A desktop robot arm turns on a waist bearing, and this part is the lowest plate of what turns. It ties the bearing's housing to the two side walls that carry the shoulder. Datum: waist axis; x negative is forward.

- Underneath: housing flange, 60 mm across, flush with the bearing's 47 mm outer ring, which must be kept from rising. Only the ring outside 44.5 mm may be touched.
- In the same plane, a fixed clamp ring of 38 mm diameter must stay clear.
- Standoffs with M3 studs pass down into the housing, 27 mm from the axis at ±22° and ±145°.
- Side walls: their feet lie on top from x −37 to 11 mm, flat inward from y ±39.9 mm, with M3 screws at x −27 and 1, y ±33.5 mm.
- Each of those screws takes about 40 N when the arm jams.
- 1,500 a year.

Everything meets this part on two parallel faces, so it is a flat 2 mm plate, laser-cut from 6061-T6 and tumbled.

The central hole is 44.5 mm. It covers the outer ring by 1.25 mm all round, which shuts the bearing into its housing, and stays 3.25 mm away from the fixed clamp ring.

The plate is 77 mm wide exactly where the side walls' feet lie, from x −37 to 11 mm. Its edges at y ±38.5 mm end 1.4 mm short of the feet's bends. From there the feet curve up, so width beyond y ±39.9 mm would support nothing. Behind them the outline narrows to 49 mm and then to 35 mm, because only the two rear standoffs need support there.

All eight fixing holes are 3.4 mm for M3. Their clearance lets the walls be lined up before tightening. Two 3 mm holes near the rear are spare.

The part in CadQuery (millimetres):

```python
"""Turret floor."""

from math import cos, radians, sin
import cadquery as cq

SHEET = 2
EDGE_R = 1.5
M3 = 3
M3_CLEAR = 3.4
OUTER_LAND_D = 44.5
FLOOR_HALF = [(-37, 38.5), (11, 38.5), (19, 24.5), (28, 24.5), (34, 17.5)]
FLOOR_HOLE = (29.5, 16.5)
POST_R = 27
POST_ANGLES = (22, -22, 145, -145)
FLANGE_X = -13
FLANGE_SCREW_PITCH = 28
FLANGE_SCREW_Y = 33.5


def polar(radius, angle, centre=(0, 0)):
    return (centre[0] + radius * cos(radians(angle)), centre[1] + radius * sin(radians(angle)))


def both_sides(half):
    """An outline from its half at +y, anticlockwise."""
    return [(x, -y) for x, y in half] + half[::-1]


def corners(pitch, centre=(0, 0)):
    return [(centre[0] + i * pitch[0] / 2, centre[1] + j * pitch[1] / 2) for i in (-1, 1) for j in (-1, 1)]


POSTS = [polar(POST_R, angle) for angle in POST_ANGLES]
FLANGE_SCREWS = corners((FLANGE_SCREW_PITCH, 2 * FLANGE_SCREW_Y), (FLANGE_X, 0))

floor = (
    cq.Workplane("XY")
    .polyline(both_sides(FLOOR_HALF))
    .close()
    .extrude(SHEET)
    .edges("|Z")
    .fillet(EDGE_R)
    .faces(">Z")
    .workplane(origin=(0, 0, SHEET))
    .hole(OUTER_LAND_D)
    .pushPoints(POSTS + FLANGE_SCREWS)
    .hole(M3_CLEAR)
    .pushPoints(both_sides([FLOOR_HOLE]))
    .hole(M3)
)

result = floor
```
